Two folding propeller blades have to be tied to the top of a drone's motor. The motor offers a flat 36 mm across with four M3 threads, 13 mm from its axis at 45°, and a shaft head 13.94 mm across that stands 2 mm proud in the middle. Each blade swings on a steel bush 24 mm from the axis, held down by an M5 screw from above, with 18 mm washers round it. At full thrust each blade pulls outward with 2.3 kN, 7 mm above this part, and lifts with 59 N, acting about 205 mm beyond its pivot. Balance matters at these speeds, so both pivots must be true to the shaft. Rain and spray hit the part in flight. Volume is 2,400 a year.

The narrowest place is across a pivot's hole. With a 20 mm wide, 6 mm thick arm, 15 × 6 = 90 mm² is left there: 2,300 / 90 = 26 MPa from the pull. The pull acts 10 mm above the plate's middle and bends it down with 23 N m; the lift, 59 N × 205 mm, bends it up with 12 N m. The 11 N m left over on 90 mm³ make 122 MPa. Together that is 148 MPa, against 276 MPa for 6061-T6 at yield.

The outline is flat, so it is laser cut from 6 mm plate: a 36 mm disc that covers the motor's flat, with an arm to each side that is just wider than the washers. The inner corners are rounded to 5 mm. The M5 threads are in the plate itself and use its full thickness.

A 14 mm hole, reamed after cutting, centres the seat on the shaft's head, and a 0.5 mm chamfer below eases it on. Four countersunk M3 screws hold it down. Anodising protects it.

The model, in build123d:

```python
"""Blade seat."""

from math import cos, radians, sin
from build123d import *

CLEAR = {3: 3.4, 4: 4.5, 5: 5.5, 6: 6.6}  # holes for screws
BREAK = 0.5  # lead-in chamfers and broken edges
HEAD_D = 14
PIVOT_R = 24
SEAT_T = 6
SEAT_W = 20
SEAT_D = 36
SEAT_SCREW_R = 13
SINK_D = 6.8


def polar(r, angle):
    return r * cos(radians(angle)), r * sin(radians(angle))


SEAT_SCREWS = [polar(SEAT_SCREW_R, 45 + 90 * k) for k in range(4)]
PIVOTS = [(PIVOT_R, 0), (-PIVOT_R, 0)]

with BuildPart() as seat:
    with BuildSketch() as outline:
        SlotCenterToCenter(2 * PIVOT_R, SEAT_W)
        Circle(SEAT_D / 2)
        fillet(outline.vertices().filter_by(lambda v: 1 < abs(v.X) < SEAT_D / 2 - 1), 5)
    extrude(amount=SEAT_T)
    with Locations(Rot(180, 0, 0)):
        CounterSinkHole(HEAD_D / 2, HEAD_D / 2 + BREAK, counter_sink_angle=90)
    with Locations(*PIVOTS):
        Hole(5 / 2)
    with Locations(*[(*spot, SEAT_T) for spot in SEAT_SCREWS]):
        CounterSinkHole(CLEAR[3] / 2, SINK_D / 2, counter_sink_angle=90)

result = seat.part
```
